Please design the block that a hand-turned screw drives along a band saw's bed to push the vise jaw. We need 1,500 a year, at low cost.

Heights are from the undersides of the bed rails. The rails are 21.5 mm thick with a 68 mm slot between them, and must stop the block turning or lifting. The jaw's underside is at +21.5, with a 48 mm bore 18 mm deep. Its central M18 bolt, tightened to 120 N m, ends between +10.5 and +15.

The screw's axis is at -3.5. Its thread is Tr24x6 left-hand: crest 24, root 17, groove 2 mm wide at the root. It measures 420 mm from tip to a 36 mm collar that stops the block; travel must be at least 260 mm.

Thrust is 5 kN. Expect coolant, chips and weekly greasing. Room below the rails is 95 mm wide and 30 mm deep.

Thrust of 5 kN on a greased thread is light enough for cast iron to be guide and nut in one. The block is sand-cast solid, boss up, then machined.

The T section has a 67.8 mm tongue for the slot and 85 mm shoulders under the rails, with corner grooves clearing the rail edges. A raised ring seats the jaw 21.7 mm above the shoulders, leaving 0.2 mm of lift play. The 47.9 mm boss takes the push.

The nut thread is 64 mm long, 57.6 mm of it at full depth: 5,000/1,900 = 2.6 N/mm². A short thread suits a stiff boring bar. The remaining bore is 26 mm, clearing the screw and storing grease.

The M18 hole runs through into that bore, giving 27.5 mm of full thread and, with the jaw bolt out, a greasing path. The bolt shuts it in use, so each weekly greasing means taking the bolt out and tightening it to 120 N m again. Setting the boss 6 mm toward the clearance end keeps the hole off most of the nut thread. The 125 mm length leaves 295 mm of travel.

The part in FreeCAD (millimetres):

```python
"""Nut block. Length along X, boss up, origin in the middle of the top face."""

import FreeCAD as App
import Part
from FreeCAD import Vector
from math import radians, tan

THREAD_D, PITCH, THREAD_ANGLE = 24, 6, 30
CREST_GAP = 0.5
ROOT_W = 2  # in screw and nut alike, for 0.14 of backlash
NUT_BORE_D = THREAD_D - PITCH
NUT_ROOT_D = THREAD_D + 2 * CREST_GAP
SLOT_W, SLOT_PLAY = 68, 0.2  # between the bed's rails
JAW_BORE_D, JAW_PLAY = 48, 0.1
LENGTH, WIDTH, HEIGHT = 125, 85, 44
TONGUE_W, TONGUE_H = SLOT_W - SLOT_PLAY, 21.5  # runs in the bed's slot, with the shoulders under the rails
GROOVE_W, GROOVE_DEPTH = 2.5, 1  # clears the rails' edges
BOSS_D, BOSS_H, BOSS_CHAMFER = JAW_BORE_D - JAW_PLAY, 16, 0.8  # enters the moving jaw
BOSS_X = 6  # from the middle of the length
RING_D, RING_H = 60, 0.2  # finely faced seat for the jaw; its height is the lift play
BOLT_D = 18
BOLT_MOUTH_D = 19
AXIS_DROP = 25  # screw axis under the top face
BOLT_DEPTH = BOSS_H + AXIS_DROP  # tapped right through into the clearance bore
NUT_L = 64  # threaded from one end, over both countersinks
CLEAR_D, CLEAR_ANGLE = 26, 118  # the rest of the bore clears the screw and holds grease
NUT_CHAMFER = (CLEAR_D - NUT_BORE_D) / 2
CLEAR_CONE = NUT_CHAMFER / tan(radians(CLEAR_ANGLE / 2))


def thread_groove(root_d, open_d, turns):
    """The left-hand thread's groove about Z, from z = 0 on the +X side."""
    open_w = ROOT_W + abs(open_d - root_d) * tan(radians(THREAD_ANGLE / 2))
    helix = Part.makeLongHelix(PITCH, turns * PITCH, root_d / 2, 0, True)
    profile = Part.makePolygon([
        Vector(root_d / 2, 0, -ROOT_W / 2), Vector(open_d / 2, 0, -open_w / 2),
        Vector(open_d / 2, 0, open_w / 2), Vector(root_d / 2, 0, ROOT_W / 2),
        Vector(root_d / 2, 0, -ROOT_W / 2)])
    return Part.Solid(Part.Wire(helix).makePipeShell([profile], True, True))


# From one turn before the thread to 2 mm past its inner end
groove = thread_groove(NUT_ROOT_D, NUT_BORE_D - 1, NUT_L // PITCH + 2)
nut_end = App.Placement(Vector(-LENGTH / 2, 0, -AXIS_DROP), App.Rotation(Vector(1, 0, 1), 180))

# T section with a relief groove in each shoulder
half = [(TONGUE_W / 2, 0),
        (TONGUE_W / 2, -TONGUE_H - GROOVE_DEPTH),
        (TONGUE_W / 2 + GROOVE_W, -TONGUE_H - GROOVE_DEPTH),
        (TONGUE_W / 2 + GROOVE_W, -TONGUE_H),
        (WIDTH / 2, -TONGUE_H),
        (WIDTH / 2, -HEIGHT)]
section = half + [(-y, z) for y, z in reversed(half)]
points = [Vector(-LENGTH / 2, y, z) for y, z in section]
block = Part.Face(Part.makePolygon(points + points[:1])).extrude(Vector(LENGTH, 0, 0))

# Faced ring, boss and bolt hole
ring = Part.makeCylinder(RING_D / 2, RING_H, Vector(BOSS_X, 0, 0))
boss = Part.makeCylinder(BOSS_D / 2, BOSS_H, Vector(BOSS_X, 0, 0))
boss = boss.makeChamfer(BOSS_CHAMFER, [e for e in boss.Edges if e.BoundBox.ZMin > BOSS_H / 2])
block = block.fuse([ring, boss]).removeSplitter()
mouth_depth = (BOLT_MOUTH_D - BOLT_D) / 2
bolt_hole = Part.makeCylinder(BOLT_D / 2, BOLT_DEPTH, Vector(BOSS_X, 0, BOSS_H - BOLT_DEPTH))
bolt_mouth = Part.makeCone(BOLT_D / 2, BOLT_MOUTH_D / 2, mouth_depth,
                           Vector(BOSS_X, 0, BOSS_H - mouth_depth))
block = block.cut([bolt_hole, bolt_mouth])

# Screw bore and drive thread
bore = [(0, 0), (LENGTH, 0), (LENGTH, CLEAR_D / 2), (NUT_L, CLEAR_D / 2),
        (NUT_L - CLEAR_CONE, NUT_BORE_D / 2), (NUT_CHAMFER, NUT_BORE_D / 2),
        (0, CLEAR_D / 2), (0, 0)]
bore_face = Part.Face(Part.makePolygon([nut_end.Base + Vector(x, 0, r) for x, r in bore]))
block = block.cut(bore_face.revolve(nut_end.Base, Vector(1, 0, 0), 360))
groove.Placement = nut_end
block = block.cut(groove.translated(Vector(-PITCH, 0, 0)))

result = block
Part.show(result)
```
